Background: a steel cable duct on the floor ends in an open mouth, where a machine's three supply leads plug in. A plate has to close the mouth and hold the sockets.

Requirements:
- The mouth is 160 wide and 46 high inside, with 2 mm inside radii at its upper corners. The duct is painted structural steel, and the plate becomes a permanent part of it.
- The sockets have threaded stems M20x1.5, M16x1.5 and M25x1.5, 12 long, with round flanges of 27, 21 and 31.
- Fingers must get between neighbouring plugs: at least 25 between flanges.
- Plugs are pushed, pulled and sometimes trodden on.
- 2 a year.

Since the plate joins a steel duct for good, I make it of the same S355 and weld it in. It is laser-cut to 160 × 46 mm, tumbled and tapped. Its corners have 3 mm radii, so they do not foul the 2 mm bends of the mouth.

The sockets screw straight into the plate. At 5 mm it holds just over three turns of the 1.5 mm pitch, and no nut has to be reached inside the duct.

The holes sit 52 mm apart, with the smallest socket in the middle. That leaves 28 and 26 mm between flanges. All are 24 mm above the bottom edge, near mid-height, so the largest hole keeps 9.5 mm of steel above it.

The model, in CadQuery:

```python
"""Socket plate."""

import cadquery as cq

DUCT_W = 160
DUCT_H = 46
DUCT_T = 2
SOCKET_PLATE_T, SOCKET_Z = 5, 24
SOCKETS = {"Socket": (-52, 23, 20), "Signal socket": (0, 17, 16), "Rotor socket": (52, 27, 25)}  # place, size, thread; three sizes, so that no plug fits another's socket


plate = (
    cq.Workplane("XY")
    .center(0, DUCT_H / 2)
    .rect(DUCT_W, DUCT_H)
    .extrude(-SOCKET_PLATE_T)
    .edges("|Z")
    .fillet(DUCT_T + 1)
)
for y, _, thread in SOCKETS.values():
    plate = plate.faces(">Z").workplane(origin=(y, SOCKET_Z, 0)).hole(thread)

result = plate
```
